A knee exoskeleton pushes on the front of the skier's thigh through a thin curved plate. The plate needs padding on its inside, 150 sets a year.

Heights are above the knee joint. The plate runs from 112 to 342 mm, is 162 mm wide round the thigh at the bottom and 172 at the top, and has an inside radius of 94.2 mm. On its middle line the heads of three screws stand 2.2 mm proud, 7.6 mm across, at 152, 240 and 322 mm. A slot for a 60 mm strap, 4 × 62 mm and upright, is centred 69.5 mm round from the middle at 174 mm, on the side toward the other leg. The strap comes round from behind the thigh, goes through the slot and is folded back on itself round the plate's edge.

In a turn the plate presses with about 660 N, nearly all of it between 124 and 202 mm and over the middle 130 mm. The pad is worn over ski trousers, gets wet and should add as little mass as it can.

The padding has to keep a hard plate and three screw heads off the thigh, and it matters most low down. I use 6 mm foam, cut flat and curved into the plate. The screw heads then lie 3.8 mm below its surface before it is squeezed. 660 N over 130 × 78 mm is 65 kPa, which flattens a soft open-cell foam down to the heads, and such a foam soaks up water too. So it must be a closed-cell foam that gives by less than half its thickness at 65 kPa: that leaves over 3 mm of foam round heads 2.2 mm high.

The outline is cut 5 mm smaller than the plate's all round, so the foam is not the first thing to catch and peel. The curve stretches the foam's outer face, so of these 5 mm about 2 are left at the sides. Holes of 10 mm clear the 7.6 mm heads at 152 and 322 mm.

The pressed zone ends at 202 mm. Above it, from 218 to 312 mm, I cut out a window 120 mm wide. It saves foam where little force arrives, and it clears the middle screw too. The pressed zone stays whole but for one screw hole.

For the strap the pad has a notch that is open to the side. A closed slot, even 9 mm wide against 4 in the plate, would leave a strip of foam only 3 to 4 mm wide at the pad's side, which the strap crosses and would tear off. The notch runs from 141 to 207 mm, 3 mm past the 60 mm strap at each end. Its inner edge is 65 mm from the middle of the flat pad, where the pressed zone ends, and lies in line with the inner edge of the plate's slot. In the notch the webbing lies between plate and thigh in place of the foam.

The part in FreeCAD (millimetres):

```python
"""Thigh pad. z runs up the thigh from the plate's lower edge, 112 mm above the knee joint.

The z axis is the axis of the plate's curve; the pad's middle lies toward -x, the other leg toward +y.
"""

import math
import FreeCAD as App
import Part
from FreeCAD import Vector

SPINE_SCREWS = (152, 240, 322)
FRONT_R = 95
FRONT_T = 0.8
FRONT_Z = (112, 342)
FRONT_HALF, FRONT_CORNER = (81, 86), (20, 40)
FRONT_SLOT = (69.5, 62, 4, 62)  # x, y, width, length
PAD_T, PAD_INSET, PAD_HOLE = 6, 5, 10
PAD_WINDOWS = [(218, 312, 120)]
PAD_NOTCH = (65, 66, 3)  # x of its inner edge, length, corner radius; the strap passes here on its way round the plate's edge

radius = FRONT_R - FRONT_T
thickness = PAD_T

middle = radius - thickness / 2


def rounded(corners, radii):
    """The edges of a flat polygon with rounded corners, in order."""
    arcs = []
    for i, (corner, r) in enumerate(zip(corners, radii)):
        back = (corners[i - 1] - corner).normalize()
        ahead = (corners[(i + 1) % len(corners)] - corner).normalize()
        half = back.getAngle(ahead) / 2
        reach = r / math.tan(half)
        top = corner + (back + ahead).normalize() * (r / math.sin(half) - r)
        arcs.append((corner + back * reach, top, corner + ahead * reach))
    edges = []
    for i, arc in enumerate(arcs):
        edges.append(Part.Arc(*arc).toShape())
        edges.append(Part.LineSegment(arc[2], arcs[(i + 1) % len(arcs)][0]).toShape())
    return edges


def rectangle(x1, x2, y1, y2, r):
    return rounded([Vector(x1, y1, 0), Vector(x2, y1, 0), Vector(x2, y2, 0), Vector(x1, y2, 0)], [r] * 4)


def seen(edges, distance):
    """A flat outline, wrapped round the thigh and seen from the z axis on the plane x = -distance."""
    steps = [k / 12 for k in range(13)]
    wire = []
    for edge in edges:
        first, last = edge.ParameterRange
        flat = [edge.valueAt(first + (last - first) * k) for k in steps]
        points = [Vector(-distance, distance * math.tan(p.x / middle), p.y) for p in flat]
        along = flat[-1] - flat[0]
        if isinstance(edge.Curve, Part.Line) and min(abs(along.x), abs(along.y)) < 1e-6:
            wire.append(Part.LineSegment(points[0], points[-1]).toShape())
        else:
            curve = Part.BSplineCurve()
            curve.interpolate(Points=points, Parameters=steps)
            wire.append(curve.toShape())
    return Part.Wire(wire)


def radial(edges):
    """A solid whose sides run straight out from the z axis through the wrapped outline."""
    return Part.makeLoft([seen(edges, 50), seen(edges, radius + 1)], True, True)


# The pad laid flat: x runs round the thigh, y up it.
(low, high), length = [half - PAD_INSET for half in FRONT_HALF], FRONT_Z[1] - FRONT_Z[0]
bottom_r, top_r = [corner - PAD_INSET for corner in FRONT_CORNER]
blank = rounded(
    [
        Vector(-low, PAD_INSET, 0),
        Vector(low, PAD_INSET, 0),
        Vector(high, length - PAD_INSET, 0),
        Vector(-high, length - PAD_INSET, 0),
    ],
    [bottom_r, bottom_r, top_r, top_r],
)

openings = [[Part.makeCircle(PAD_HOLE / 2, Vector(0, z - FRONT_Z[0], 0))] for z in SPINE_SCREWS]
for start, end, width in PAD_WINDOWS:
    openings.append(rectangle(-width / 2, width / 2, start - FRONT_Z[0], end - FRONT_Z[0], width / 4))

# the pad has a notch, open to the side, where the plate has a slot
notch_x, notch_length, notch_r = PAD_NOTCH
openings.append(
    rectangle(notch_x, FRONT_HALF[1], FRONT_SLOT[1] - notch_length / 2, FRONT_SLOT[1] + notch_length / 2, notch_r)
)

form = Part.makeCylinder(middle + thickness / 2, length).cut(Part.makeCylinder(middle - thickness / 2, length))
part = form.common(radial(blank))
for opening in openings:
    part = part.cut(radial(opening))

result = part
Part.show(result)
```
